The rear wall of a machine hood has an opening 704 x 804 mm, through which a fitter reaches the columns inside a few times a year. It needs a cover that only a tool can open, that lies flush with the painted 1.9 mm wall, and that one person can lift away. Behind the wall a steel frame reaches into the opening on all sides and leaves 652 x 752 mm free. Measured from the opening's centre, it has M5 threads at ±338 and 0 mm across by ±388 and 0 mm up, eight in all. Two snap-in recessed pulls are to be used, with bodies 103.6 x 45.6 mm and 22 mm deep. The room is clean and dry. Thirty covers a year.

A flat sheet is enough, because the frame behind supports it all round. I use 1.9 mm DC01, the wall's own thickness, so that it lies flush, laser cut to 700 x 800 mm for a 2 mm gap on every side and powder coated. No folds are needed.

It weighs 0.7 x 0.8 x 0.0019 x 7850 = 8.4 kg before the cut-outs, so it gets two pulls for two hands. Their windows, 104 x 46 mm, lie 200 mm either side of the middle at half height, which keeps the cover level when lifted and the pulls' bodies clear of the frame.

Eight 5.5 mm holes, 12 mm in from the edge, take the M5 screws. The cut edges are broken by hand, as the sheet is too large to tumble.

The part in build123d (millimetres):

```python
"""Service cover."""

import math
from build123d import *

SKIN = 1.9
CLEAR = {3: 3.4, 4: 4.5, 5: 5.5, 6: 6.6, 8: 9, 10: 11, 12: 13.5, 16: 17.5}
EDGE_BREAK = 0.2  # cut edges that a hand meets; pieces too large to tumble are dressed at the bench
PULL_W = 116
PULL_H = 58
COVER_W = 700
COVER_H = 800
COVER_PULL = 200


def circle(pcd, count, start=0.0):
    """Points evenly spaced on a pitch circle."""
    return [polar(pcd / 2, start + 360 * k / count) for k in range(count)]


def polar(radius, angle):
    return (radius * math.cos(math.radians(angle)), radius * math.sin(math.radians(angle)))


def grid(us, vs):
    return [(u, v) for u in us for v in vs]


def rim_screws(width, height, inset):
    """At the corners of a cover, and in the middle of each edge."""
    u, v = width / 2 - inset, height / 2 - inset
    return [p for p in grid((-u, 0, u), (-v, 0, v)) if p != (0, 0)]


COVER_SCREWS = rim_screws(COVER_W, COVER_H, 12)
CUT = Mode.SUBTRACT
ORIGIN = ((0, 0),)


def pad(w, h, z0, z1, at=ORIGIN, r=0.0, plane=Plane.XY, mode=Mode.ADD):
    with BuildSketch(plane.offset(z0)) as outline:
        with Locations(*at):
            RectangleRounded(w, h, r) if r else Rectangle(w, h)
    extrude(outline.sketch, z1 - z0, dir=plane.z_dir, mode=mode)


def window(w, h, z0, z1, at=ORIGIN, r=0.0, plane=Plane.XY):
    pad(w, h, z0, z1, at, r, plane, CUT)


def boss(d, z0, z1, at=ORIGIN, plane=Plane.XY, mode=Mode.ADD):
    with BuildSketch(plane.offset(z0)) as outline:
        with Locations(*at):
            Circle(d / 2)
    extrude(outline.sketch, z1 - z0, dir=plane.z_dir, mode=mode)


def holes(d, z0, z1, at=ORIGIN, plane=Plane.XY):
    boss(d, z0, z1, at, plane, CUT)


def cut_edges(sheet, t):
    """Where a sheet's two sides meet its outline, windows and slots; round holes are left out."""
    meeting = {}
    for face in sheet.faces():
        for edge in face.edges():
            if not edge.is_closed and abs(edge.length - t) > 0.01:
                meeting.setdefault(edge, []).append(face.normal_at(edge @ 0.5))
    return ShapeList(edge for edge, normals in meeting.items() if normals[0].dot(normals[-1]) < 0.5)


def break_edges(edges, size):
    """A size of 0 leaves them as the laser cuts them."""
    if size:
        chamfer(edges, size)


edge = EDGE_BREAK
width = COVER_W
height = COVER_H
pull_u = COVER_PULL
screws = COVER_SCREWS
edge = edge

with BuildPart() as cover:
    pad(width, height, -SKIN, 0, r=2)
    window(PULL_W - 12, PULL_H - 12, -SKIN, 0, circle(2 * pull_u, 2), r=2)
    holes(CLEAR[5], -SKIN, 0, screws)
    break_edges(cut_edges(cover, SKIN), edge)

result = cover.part
```
